A welded hydraulic oil tank has a hand hole in its lid for cleaning. Its cover also carries the oil filler. All positions are from the middle of the hole.

- The hole is 120 × 64 mm, with 10 mm corners.
- Eight M6 tapped holes surround it: at x −70, 0 and 70 with y ±41, and at x ±70 with y 0.
- A flat nitrile gasket, 2 mm thick, is squeezed to 1.6.
- The filler neck stands at the middle and is welded on. It has a 46 mm spigot, 3 mm long, under a 53 mm shoulder.
- The filler cap lets the tank reach 0.1 bar.
- Oil inside, rain and mud outside. 60 pieces a year.

Pressure hardly loads this cover: 0.1 bar on 120 × 64 mm is 77 N over eight screws. What counts is an even squeeze on the gasket and a sound seat for the neck.

It is a flat plate, laser-cut from 3 mm S235, the depth of the neck's spigot. The spigot then ends flush underneath, and the neck can be welded round its shoulder.

The outline is 160 × 100 mm with 10 mm corners. That gives the gasket a band 20 mm wide at the ends and 18 along the sides, with the screws in the middle of it. Each 6.6 mm hole keeps more than 5 mm of plate to the outer edge.

The neck's hole is 46.4 mm, so the spigot drops in with 0.2 mm all round and centres itself for welding.

The model, in CadQuery:

```python
"""Oil hatch."""

import cadquery as cq

T3 = 3.04
CLEAR = {3: 3.2, 4: 4.5, 6: 6.6, 8: 9, 10: 11, 14: 14.5, 20: 21}  # holes that screws pass through
HATCH_COVER = (160, 100)
HATCH_SCREWS = [(x, y) for x in (-70, 0, 70) for y in (-41, 0, 41) if x or y]
NECK_SPIGOT = 46


def hatch_plate(thickness):
    return (
        cq.Workplane("XY")
        .rect(*HATCH_COVER)
        .extrude(thickness)
        .edges("|Z")
        .fillet(10)
        .cut(cq.Workplane("XY").pushPoints(HATCH_SCREWS).circle(CLEAR[6] / 2).extrude(thickness))
    )


result = hatch_plate(T3).cut(
    cq.Workplane("XY").circle((NECK_SPIGOT + 0.4) / 2).extrude(T3)
)
```
